Each of a router's two columns needs a foot that spreads its load to the levelling feet. Datum: middle of the foot's underside, y lengthwise.

- Below: a sole plate 440 × 1,260, with M20 levelling studs and 30 A/F nuts at x ±150, y ±598.
- Above, at z 150: the column's walls, 360 long (y), centred; across, they run from x 190 to −225, out over the pad. The column is open to the air inside.
- One long side, at −x: a pad 420 × 150, 25 thick, for the tie to the other column.
- Both ends get 8 mm caps.
- On top of one of the two, centred at y 320: a terminal box with four M8 screws at ±168, ±80.

The column brings 18 kN down and tips forward with 5.5 kN m. Dry, dusty shop. We need 48 a year.

The foot is a beam between two rows of levelling feet, with the column in the middle. From stud row to column face is 418, so the moment is (9 + 5.5 / 1.196) × 0.418 = 5.7 kN m. A 400 × 150 × 10 box section in S235 has a section modulus of about 570 cm³, so it sees 10 N/mm², and its flat sides take the column and the tie pad directly. It is bought as stock and sawn, which leaves only drilling.

I cut it to 1,120. With the caps on, its ends stand at 568, and the corners of the nuts begin at 581, so they can turn. Four M8 threads in the top wall take the terminal box. A 14 mm hole in the middle of the top vents the closed tube into the column during welding and stress relief. The sawn ends are broken by 0.5.

The model, in build123d:

```python
"""Column foot. The origin is the middle of the box section, 75 above the underside."""

from build123d import *

def grid(xs, ys):
    return [(x, y) for x in xs for y in ys]


def both(v, about=0):
    return (about - v, about + v)


def around(centres, spots):
    return [(x + u, y + v) for x, y in centres for u, v in spots]


EDGE_BREAK = 0.5
DEPTH = 360
FOOT = (400, 150, 10, 12)
FOOT_L = 1120
BOX_Y = 500
BOX_BOLTS = grid(both(168), both(80))
CUT = Mode.SUBTRACT


def box_section(w, h, wall, r):
    RectangleRounded(w, h, r)
    RectangleRounded(w - 2 * wall, h - 2 * wall, r - wall, mode=CUT)


def rods(d, spots, start, end, along="Z", mode=Mode.ADD):
    """Cylinders along an axis; a spot gives the two other coordinates in the order x, y, z."""
    k = "XYZ".index(along)
    with Locations(*[(*p[:k], (start + end) / 2, *p[k:]) for p in spots]):
        Cylinder(d / 2, abs(end - start), rotation=[(0, 90, 0), (90, 0, 0), (0, 0, 0)][k], mode=mode)


def holes(d, spots, start, end, along="Z"):
    rods(d, spots, start, end, along, CUT)


def break_edges(faces):
    chamfer(ShapeList(dict.fromkeys(edge for face in faces for edge in face.outer_wire().edges())), EDGE_BREAK)


ORIGIN = [(0, 0)]

with BuildPart() as p:
    with BuildSketch(Plane.XZ):
        box_section(*FOOT)
    extrude(amount=FOOT_L / 2, both=True)
    break_edges(p.faces().filter_by(Plane.XZ))
    holes(8, around([(0, BOX_Y - DEPTH / 2)], BOX_BOLTS), 0, FOOT[1])
    holes(14, ORIGIN, 0, FOOT[1])  # vent

result = p.part
```
